- Carries one wheel of a 344 kg skid-steered robot on a fixed axle sleeve. Datum: the face on which the wheel is bolted; depths run inward.
- Bearings: two angular contact, 45 × 75 × 16, back to back, at depths 6 to 22 and 48 to 64. Their inner rings are clamped on a spacer, nominally 25.98, which is ground to suit the hub's shoulder between the outer rings; preload must be 0.02.
- Lip seal, 75 outside and 8 wide, at 65 to 73. The sleeve's fixed flange begins at 75.
- A drive flange of 120, with a pilot of 74.9 × 5.5, lies on the face under the wheel. Six M8 screws on a circle of 102 clamp both, and reach 10.4 past the face.
- The rim leaves a room of 170 diameter.
- Loads: 1.4 kN radial, 12 mm inside the face; 0.8 kN sideways at the tyre, 142 from the axis; 160 N m of torque.
- Mud and rain; 240 a year.

Turning on the spot loads this hub most: 0.8 kN at 142 mm tips it with 114 N m, which the bearings take as a couple of at most 2.7 kN, reckoned over the 42 mm between their middles; back to back, their load centres lie farther apart.

It is turned from hollow C45 bar. One bore of 74.98 mm serves both bearings, the seal and the drive flange's pilot, and the press fit keeps the outer rings from creeping as the load goes round them. Both seats are ground in one holding, so they share an axis. Between them a shoulder, bored 68, is nominally 26 mm long. An error of 0.02 there would undo or double the preload, so the shoulder of each hub is measured, and its spacer is ground 0.02 shorter and stays with that hub; this gives the preload without shims.

The barrel of 92 leaves 8.5 mm of wall round the bearings. The flange is 120 across and 12 thick, so the M8 threads hold their full 10.4 mm. The inner end stops 1 mm short of the fixed flange.

CAD program (CadQuery, mm):

```python
"""Wheel hub. z runs outward along the axle; the face on which the wheel is bolted lies at z = 85, so a depth in the brief is 85 - z."""

import cadquery as cq

EDGE = 0.5
LEAD = 1

BEARING_D = 75
BEARING_W = 16
BEARING_GAP = 26
BEARING_SEAT = BEARING_D - 0.02
HUB_IN, INNER_BEARING = 11, 21
OUTER_BEARING = INNER_BEARING + BEARING_W + BEARING_GAP
HUB_D, HUB_FACE, HUB_FLANGE_D, HUB_FLANGE_T, HUB_SHOULDER_D = 92, 85, 120, 12, 68
WHEEL_BOLTS_D = 102

back, shoulder = HUB_FACE - HUB_FLANGE_T, INNER_BEARING + BEARING_W

# barrel and flange
hub = (
    cq.Workplane("XY", origin=(0, 0, HUB_IN))
    .circle(HUB_D / 2)
    .extrude(back - HUB_IN)
    .faces(">Z")
    .workplane()
    .circle(HUB_FLANGE_D / 2)
    .extrude(HUB_FLANGE_T)
)

# bore, with a bearing seat from each end
hub = (
    hub.faces(">Z").workplane().hole(HUB_SHOULDER_D)
    .faces(">Z").workplane().hole(BEARING_SEAT, HUB_FACE - OUTER_BEARING)
    .faces("<Z").workplane().hole(BEARING_SEAT, shoulder - HUB_IN)
)

# lead-ins and flange edges
hub = hub.faces("<Z").edges().chamfer(LEAD)
hub = hub.faces(">Z").edges(cq.selectors.RadiusNthSelector(0)).chamfer(LEAD)
hub = hub.edges(cq.selectors.RadiusNthSelector(-1)).chamfer(EDGE)

# wheel bolts
result = (
    hub.faces(">Z")
    .workplane()
    .polarArray(WHEEL_BOLTS_D / 2, 30, 360, 6)
    .hole(8)
)
```
